A standing steel tube, 22 mm outside and 20 mm inside, carries five leads through the elbow of a robot arm. Your part fixes one end of it in the upper arm and guides the leads in. They twist and rub each time the elbow turns.

The iron arm has a 28 mm bore, 16.5 mm long, with a shaft seal directly below it. Call its upper rim, a flat floor, z = 0. The tube comes from below and ends at z = 0. Above the floor, screw heads leave a circle 67 mm wide free, and a cover closes the room 49 mm up. The leads come in a conduit through a 29 mm hole in the cover's middle; it ends 39 mm above the floor, in line with the tube. The tube must neither turn nor slide, with no fasteners that the leads could catch on. Expect 50 pieces a year.

Leads that twist against an edge wear through, so the mouth matters most here. I turn the part from acetal rod: it is slippery against cable jackets and springy enough to hold by press fits alone. How much grip is left after creep is to be tested.

Outside, a 28.06 mm seat presses into the arm's bore. It is 16 mm long, which stays 0.5 mm off the seal. A 32 mm flange, 4 mm high, rests on the floor and sets the depth. Inside, the bore is 21.92 mm and grips the tube with 0.08 mm of interference.

The tube butts on a small step at z = 0. There the way through narrows to 19.8 mm, slightly less than the tube's own bore, so the steel edge is covered. From there the mouth opens in a 4 mm radius to 27.8 mm at the top. The radius starts in line with the tube and ends level with the flange's top, so leads that lean outward bear on a round at any angle. Two plain cones would leave them an edge: where the way through turns outward by 37° with no radius, leads that lean less than that bear on this corner alone. Chamfers at the lower end help the tube and the part itself to start straight.

The part in FreeCAD (millimetres):

```python
"""Tube seat. Carries an end of the elbow tube, and flares in a radius where the cables enter."""

import math

import FreeCAD as App
import Part
from FreeCAD import Vector

TIGHT = 0.02
SHRUNK = 0.06
CAP_END = 6
ELBOW_TUBE, TUBE_MOUTH = (22, 20), (28, 32, 4)  # the standing tube in the J3 motor; seat, flange and flange height of its two mouths


def turned(outline):
    """The solid of revolution about z with this half section of (diameter, z) points."""
    return half_section(outline).revolve(Vector(0, 0, 0), Vector(0, 0, 1), 360)


def half_section(outline):
    """Face of a turned piece's half section from (diameter, z) points. A quarter round leads from the last, at the mouth's top, down to the first."""
    points = [Vector(d / 2, 0, z) for d, z in outline]
    first, last = points[0], points[-1]
    radius = last.z - first.z
    middle = Vector(last.x - radius * math.sqrt(0.5), 0, first.z + radius * math.sqrt(0.5))
    quarter_round = Part.Arc(last, middle, first).toShape()
    return Part.Face(Part.Wire(Part.makePolygon(points).Edges + [quarter_round]))


MOUTHS = {"Tube seat": (16, ELBOW_TUBE[0] - SHRUNK - TIGHT), "Tube bush": (CAP_END, ELBOW_TUBE[0] + 0.2)}  # length and bore: one grips the tube in the upper arm, the other turns on it with the motor's cap
name = "Tube seat"

(seat, flange, high), (length, bore), way_through = TUBE_MOUTH, MOUTHS[name], ELBOW_TUBE[1] - 0.2
mouth = turned([(way_through, 0), (bore, 0), (bore, 0.4 - length), (bore + 0.8, -length), (seat - 0.8, -length), (seat + SHRUNK, 0.5 - length), (seat + SHRUNK, 0),
                (flange, 0), (flange, high), (way_through + 2 * high, high)])  # the mouth's radius is the flange's height

result = mouth
Part.show(result)
```
